- Closes the lower end of an air cylinder where the piston rod passes through.
- Datum: the barrel's lower face, z = 0, up into the cylinder.
- Barrel: 52 mm seat, 10.5 mm deep, ending at a step to the 50 mm bore. An air duct opens into the bore from z = 11 to 14.
- Mounting plate: lies against the barrel's face, 12 mm thick, with a 28 mm bore to be centred on the cylinder.
- Rod: 15.9 mm, slides 30 mm.
- Guide bush: 20.035 to 20.056 mm outside, 20 long, pressed in from below, top end at z = 2.
- Seals: O-rings 48 x 2 mm to the barrel and 15.5 x 2.65 mm to the rod.
- Piston: comes no lower than z = 12.5 in use.
- Air at 0.7 MPa pushes down with 1.35 kN; up to 70 °C.
- Make 2,000 a year.

Barrel, mounting plate and rod all take their line from this part. I turn every seat and groove in one chucking, from 6061, and anodise it with the fits masked.

The 51.92 mm flange fills the seat's 10.5 mm exactly, so it is trapped between the barrel's step and the plate and needs no screws. It ends below the air duct. A 27.92 mm nose, 12 mm long, centres the plate.

The bush seat is 20 H7 and 14 mm deep, with 4 mm of wall round it in the nose. Its shoulder at z = 2 stops the bush. Above that the bore is 16.3 mm, so the rod touches only the bush and the seal.

The rod seal's groove is 20.5 mm across and 3.6 wide, which squeezes the cord (2.65 − 2.3)/2.65 = 13%, light enough to slide. The static ring outside sits in a 48.8 mm groove and is squeezed 20%.

The model, in FreeCAD:

```python
"""Rod cover."""

import FreeCAD as App
import Part
from FreeCAD import Vector

SLIP = 0.08  # play of a locating spigot, before anodising
RIM_D = 100
BONNET_T = 12
SEAM = 0.5
COVER_D = 52
COVER_DEPTH = 10.5
NOSE_D, NOSE_L = 28, BONNET_T  # the nose centres the mounting plate, here called the bonnet
ROD_CLEAR_D = 16.3
ROD_GROOVE_D = 20.5
ROD_GROOVE_W = 3.6
ROD_GROOVE_Z = 4.5
COVER_GROOVE_D = 48.8
COVER_GROOVE_W = 2.7
BUSH_D = 20
BUSH_SEAT_Z = 2


def make_round(d, z0, z1):
    return Part.makeCylinder(d / 2, z1 - z0, Vector(0, 0, z0))


def cut_groove(piece, root_d, z0, z1):
    """An outside groove, down to root_d."""
    return piece.cut(make_round(RIM_D, z0, z1).cut(make_round(root_d, z0, z1)))


def rims(piece, *places):
    """The round edges at each (diameter, z)."""
    return [e for e in piece.Edges if isinstance(e.Curve, Part.Circle) for d, z in places
            if abs(2 * e.Curve.Radius - d) < 0.01 and (e.Curve.Center - Vector(0, 0, z)).Length < 0.01]


cover = make_round(COVER_D - SLIP, 0, COVER_DEPTH)
cover = cover.fuse(make_round(NOSE_D - SLIP, -NOSE_L, 0)).removeSplitter()
cover = cut_groove(cover, COVER_GROOVE_D, (COVER_DEPTH - COVER_GROOVE_W) / 2, (COVER_DEPTH + COVER_GROOVE_W) / 2)
cover = cover.cut(make_round(ROD_CLEAR_D, -NOSE_L, COVER_DEPTH))
cover = cover.cut(make_round(BUSH_D, -NOSE_L, BUSH_SEAT_Z))
cover = cover.cut(make_round(ROD_GROOVE_D, ROD_GROOVE_Z, ROD_GROOVE_Z + ROD_GROOVE_W))
cover = cover.makeChamfer(
    SEAM, rims(cover, (COVER_D - SLIP, COVER_DEPTH), (NOSE_D - SLIP, -NOSE_L), (BUSH_D, -NOSE_L)))

result = cover
Part.show(result)
```
